This sliding catch locks a 2 kg battery onto a survey drone. It rides on the battery's front, and a fingertip lifts it. 120 a year, no tooling.

In mm, latched; z from the deck's top, y rearward from the catch's middle:
- Guide on the battery: 24.8 wide, 12.6 deep, up to z 38.4; open in front below z 19. Lugs beside it reach down to z 6.5.
- A fixed 2 mm cross pin at y 2.6, z 9.5 must limit the lift to 3.
- A spring, 5.5 diameter and 16 long, presses down from z 42.
- Deck: 1.5 sheet with a slot 19 wide, from y −6 to 6. The battery goes in rearward, over the deck's front edge, and must then hold against 36 N forward.
- A 3 × 2 magnet at y −3.3 must work a sensor whose top is at z −3.

Hook, ramp, ledge and pockets in one small piece, without tooling, suit powder-printed PA12, which also slides well. The body is 24 × 12 mm and 34 mm high, with 0.4 mm of play at each side and 0.3 mm front and back.

A 16 mm wide tooth reaches 2.2 mm below the deck's top, so a 3 mm lift clears it by 0.8 mm. Its upright front bears on the full thickness of the sheet: 36 / (16 × 1.5) = 1.5 MPa. Behind, a 14° ramp rides up the deck's edge as the battery goes in. A 0.5 mm bevel at the front edge draws the tooth into its slot.

The pin runs in a 2.6 × 5 mm slot, which gives the 3 mm of travel. A ledge 6 mm deep at z 12 takes the fingertip. The spring sits in a pocket from the top, and the magnet in one from below, about 0.5 mm inside the ramp. The foot widens to 42 mm beneath the lugs.

The part in build123d (millimetres):

```python
"""Battery catch. Lifted by the ledge on its front. The ramp behind the tooth rides up the deck's edge as the battery goes in."""

from build123d import *

PLAY, SLIDE = 0.2, 0.4  # printed and laser-cut pieces against their neighbours: at rest, and sliding
CATCH_W, CATCH_T, CATCH_H, CATCH_WING, CATCH_TRAVEL, CATCH_PLAY = 24, 12, 35, 42, 3, 0.3
CATCH_FOOT = 0.6
CATCH_LEDGE, CATCH_LEDGE_Z = (6, 3), 12  # a fingertip goes under it
TOOTH_W = 16
TOOTH_H = 2.2
TOOTH_LAND = 0.8
TOOTH_LEAD_IN = 0.5  # at its front edge: draws the catch back through its play and into the slot, and ends up below the deck
MAGNET, MAGNET_Y, MAGNET_Z = (3, 2), -3.3, -1.2  # in the tooth
CATCH_PIN_D = 2
CATCH_PIN_Y = 2.6
CATCH_PIN_Z = 9.5
CATCH_SPRING, CATCH_SPRING_Z = dict(wire=0.5, outer=5.5, active_coils=8, free_length=21), (26, 42)
ON = (Align.CENTER, Align.CENTER, Align.MIN)
UNDER = (Align.CENTER, Align.CENTER, Align.MAX)


def rounded(corners):
    """A polygon through (x, y) or (x, y, corner radius)."""
    with BuildSketch() as outline:
        Polygon(*[c[:2] for c in corners], align=None)
        for x, y, *radius in corners:
            if radius:
                fillet(outline.vertices().sort_by_distance((x, y, 0))[0], radius[0])
    return outline.sketch


def symmetric(half):
    """The corners on +x, then their mirror images."""
    return half + [(-x, *rest) for x, *rest in reversed(half)]


half, wing, back = CATCH_W / 2, CATCH_WING / 2, CATCH_T / 2
front_view = rounded(symmetric([(wing - 3, CATCH_FOOT), (wing, CATCH_FOOT + 1.6), (wing, CATCH_FOOT + 2.5), (half, CATCH_FOOT + 2.5, 0.3), (half, CATCH_H)]))
tooth = rounded([(-back, CATCH_FOOT), (-back, TOOTH_LEAD_IN - TOOTH_H), (TOOTH_LEAD_IN - back, -TOOTH_H), (TOOTH_LAND - back, -TOOTH_H), (back, CATCH_FOOT)])
(reach, high), z = CATCH_LEDGE, CATCH_LEDGE_Z
ledge = rounded([(-back, z), (-back, z + high), (-back - reach, z + high / 2, 0.6), (-back - reach, z, 0.4)])
with BuildPart() as catch:
    extrude(Plane.XZ * front_view, back, both=True)
    chamfer(catch.edges().group_by(Axis.Z)[-1], 0.6)
    extrude(Plane.YZ * tooth, TOOTH_W / 2, both=True)
    extrude(Plane.YZ * ledge, half, both=True)
    with BuildSketch(Plane.YZ):
        with Locations((CATCH_PIN_Y, CATCH_PIN_Z - CATCH_TRAVEL / 2)):
            SlotOverall(CATCH_TRAVEL + CATCH_PIN_D, CATCH_PIN_D + 2 * CATCH_PLAY, rotation=90)
    extrude(amount=CATCH_W, both=True, mode=Mode.SUBTRACT)
    with Locations((0, MAGNET_Y, MAGNET_Z + MAGNET[1])):
        Cylinder((MAGNET[0] + PLAY) / 2, 2 * MAGNET[1], align=UNDER, mode=Mode.SUBTRACT)
    with Locations((0, 0, CATCH_SPRING_Z[0])):
        Cylinder(CATCH_SPRING["outer"] / 2 + SLIDE, CATCH_H, align=ON, mode=Mode.SUBTRACT)

result = catch.part
```
